Job: hold a link at its place along a cross pin in a taping head. The pin is 7.95 mm in diameter and fixed between two arms.

Measure from the inner face of the arm, along the pin. The flange of the link's bush, 15 mm across and of nylon filled with a solid lubricant, faces you at 15.3 mm, and your piece fills the space between. The link rocks up to 58 degrees on the pin with every carton and must stay free. It pushes sideways with less than 30 N.

One obstacle: a spring post of 8 mm diameter stands on the same arm, parallel to the pin, with its axis 11.7 mm from the pin's. A tension spring 10.5 mm across is hooked on it, 9.8 mm from the arm, and leads away from the pin. Dust gets in and nobody oils it. We use 800 a year.

The piece only has to fill a gap without dragging on the bush flange. Acetal runs dry against it, and a short length of rod, drilled and faced, needs no tooling.

It is 14.9 mm long in the 15.3 mm gap. The 0.4 mm left over keeps the link free, yet lets it wander very little. The bore is 8.2 mm, an easy slide over the 7.95 mm pin.

The outside is 12 mm. That leaves 1.7 mm to the spring post, whose surface is 7.7 mm from the pin's axis. The spring's loop is wider than the post and turns on it as the arm swings; at worst it comes to about 1 mm from the sleeve, which still clears. The end still bears on most of the flange's inner part: inside the chamfers, a ring from 8.8 to 11.4 mm is about 41 mm², so 30 N presses with only 0.7 MPa. Both ends are alike, with 0.3 mm chamfers, so it can't be fitted the wrong way round.

The model, in FreeCAD:

```python
"""Outer link sleeve, built about its own middle with Z along the pin; the arm's inner face is half the gap, 7.65 mm, from there."""

import FreeCAD as App
import Part
from FreeCAD import Vector

BREAK = 0.3  # lead-in on turned ends
BUSH_T = 1
SLEEVE_BORE, SLEEVE_PLAY = 8.2, 0.4
ARM_X = 32.3  # from the middle of the head to the arm's inner face
LINK_X = 13
LINK_T = 3
SLEEVE_D = 12
OUTER_LINK_GAP = (LINK_X + LINK_T + BUSH_T, ARM_X)


def width(gap):
    return gap[1] - gap[0]


d = SLEEVE_D
room = width(OUTER_LINK_GAP)
bore = SLEEVE_BORE

length = room - SLEEVE_PLAY
base = Vector(0, 0, -length / 2)
tube = Part.makeCylinder(d / 2, length, base).cut(Part.makeCylinder(bore / 2, length, base))
tube = tube.makeChamfer(BREAK, [e for e in tube.Edges if isinstance(e.Curve, Part.Circle)])

result = tube
Part.show(result)
```
